Behind each end wall of a delivery robot's plastic hull sits a flat LED board that shines out through a lens. A part is needed to hold the board and keep its light from straying into the hull.

1. The board is 200 x 38 mm and 1.6 mm thick, and faces outward. It has four holes for 2.2 x 6.5 mm tapping screws, at 65 mm to each side of the lamp's centre and 15 mm above and below.
2. The hull's port is 236 x 27 mm on the same centre. The wall round it curves in both directions; its surface is supplied. At the centre its inside stands some 23 mm ahead of the board's face, and less towards the ends.
3. The part must stay inside the hull and close round the port.
4. Outdoor temperatures, vibration, little load.
5. 300 a year.

One face is flat for the board, and the other must follow a doubly curved wall. Printing makes that shape without a tool, and PETG stands a warm hull. It is printed in black, as clear PETG would let the light through. The flat back lies on the printer's bed, so nothing overhangs.

The part is a frame of 246 x 38 mm. It overlaps the port by 5 mm at the ends and 5.5 mm above and below, which gives a bonding face all round. Its front is the hull's inner surface less 0.1 mm for the adhesive.

The light passes through a window of 194 x 20 mm. The board covers that window by 3 mm at each end, so it closes the back itself.

The bars above and below the window are 9 mm high. Each holds two pilot holes of 1.9 mm, 7 mm deep, and the screws bite 4.9 mm beyond the board.

The model, in build123d:

```python
"""Lamp housing, drawn at the robot's front end. The origin is on the ground under the robot's middle; -x points outward and z up.
The board's face lies at x = -262, and the lamp's centre at y = 0, z = 277."""

import functools
import math
from build123d import *

WALL = 3
BOND = 0.1
END_BULGE, SIDE_BULGE = 1000, 6000
TUB_Z = 305
HULL_Z = 148
HULL_ROWS = [(HULL_Z, 180, 133, 50), (152, 194, 141, 55), (165, 212, 145, 60), (205, 250, 147, 62), (240, 277, 151, 64), (262, 285, 166, 66), (283, 289, 195, 68), (TUB_Z, 293, 228, 70)]
LAMP_Z = 277
LAMP_H = 20
HOUSING = (246, 38)
HOUSING_BACK = -262
LAMP_SCREWS = [(y, z) for y in (-65, 65) for z in (-15, 15)]
TAPPING_PILOT = 1.9  # for 2.2 mm tapping screws
LAMP_BOARD_SIZE = (200, 38)


def plan_corner(a, b, r, end=END_BULGE, side=SIDE_BULGE):
    """The centre of a plan's corner arc, and where the arc meets the end and the side."""
    p, q = Vector(a - end, 0), Vector(0, b - side)
    u, v, d = end - r, side - r, (q - p).length
    e, s = (q - p) / d, (u * u - v * v + d * d) / (2 * d)
    c = p + e * s + Vector(-e.Y, e.X) * math.sqrt(u * u - s * s)
    return c, c + (c - p).normalized() * r, c + (c - q).normalized() * r


def plan(z, a, b, r, end=END_BULGE, side=SIDE_BULGE):
    """The hull's outline at the height z, made of eight arcs."""
    c, e, s = plan_corner(a, b, r, end, side)
    m = c + ((e + s) / 2 - c).normalized() * r
    quarter = [(a, 0), (e.X, e.Y), (m.X, m.Y), (s.X, s.Y)]
    half = quarter + [(0, b)] + [(-x, y) for x, y in quarter[:0:-1]]
    ring = [(x, y, z) for x, y in half + [(-x, -y) for x, y in half]]
    return Wire([Edge.make_three_point_arc(ring[k - 1], ring[k], ring[k + 1]) for k in range(0, 16, 2)])


def even(rows, step=10):
    """Rows at even steps, on curves that pass through the given ones and never overshoot them."""
    rows = [(*row, END_BULGE, SIDE_BULGE)[:6] for row in rows]
    steps = [math.hypot(q[0] - p[0], max(abs(q[1] - p[1]), abs(q[2] - p[2]))) for p, q in zip(rows, rows[1:])]
    rates = [[(v - u) / h for u, v in zip(p, q)] for p, q, h in zip(rows, rows[1:], steps)]
    slopes = [rates[0], *([2 * u * v / (u + v) if u * v > 0 else 0 for u, v in zip(p, q)] for p, q in zip(rates, rates[1:])), rates[-1]]
    out, count = [], round(sum(steps) / step)
    for i in range(count + 1):
        s, k = i * sum(steps) / count, 0
        while k < len(steps) - 1 and s > steps[k]:
            s, k = s - steps[k], k + 1
        t, h = s / steps[k], steps[k]
        out.append([(1 + 2 * t) * (1 - t) ** 2 * u + t * (1 - t) ** 2 * h * p + t * t * (3 - 2 * t) * v + t * t * (t - 1) * h * q for u, v, p, q in zip(rows[k], rows[k + 1], slopes[k], slopes[k + 1])])
    return out


def under(rows, depth):
    """The rows of a surface that lies depth under the given one; the rows run from the rim to the closed end."""
    def reach(row):
        c = plan_corner(*row[1:])[0]
        return row[1], row[2], (c.X + c.Y) / math.sqrt(2) + row[3]

    out, way = [], math.copysign(1, rows[-1][0] - rows[0][0])
    for k, row in enumerate(rows):
        p, q = rows[max(k - 1, 0)], rows[min(k + 1, len(rows) - 1)]
        leans = [math.atan2(abs(q[0] - p[0]), u - v) for u, v in zip(reach(p), reach(q))]
        sink = depth * (1 if k == len(rows) - 1 else math.cos(max(leans)) * min(k / 3, 1))
        a, b, diagonal = (v - (depth - sink * math.cos(t)) / math.sin(t) for v, t in zip(reach(row), leans))
        r = row[3]
        for _ in range(4):
            r += (reach([0, a, b, r, *row[4:]])[2] - diagonal) / 0.39
        out.append([row[0] - way * sink, a, b, r, *row[4:]])
    return out


@functools.cache
def hull_body(depth=0):
    return Solid.make_loft([plan(*row) for row in under(even(HULL_ROWS[::-1]), depth)])


with BuildPart() as housing:
    with BuildSketch(Plane.YZ.offset(HOUSING_BACK)):
        with Locations((0, LAMP_Z)):
            RectangleRounded(*HOUSING, 4)
            RectangleRounded(LAMP_BOARD_SIZE[0] - 6, LAMP_H, 3, mode=Mode.SUBTRACT)
    extrude(amount=-40)
    add(hull_body(WALL + BOND), mode=Mode.INTERSECT)
    with BuildSketch(Plane.YZ.offset(HOUSING_BACK)):
        with Locations(*[(y, LAMP_Z + z) for y, z in LAMP_SCREWS]):
            Circle(TAPPING_PILOT / 2)
    extrude(amount=-7, mode=Mode.SUBTRACT)

result = housing.part
```
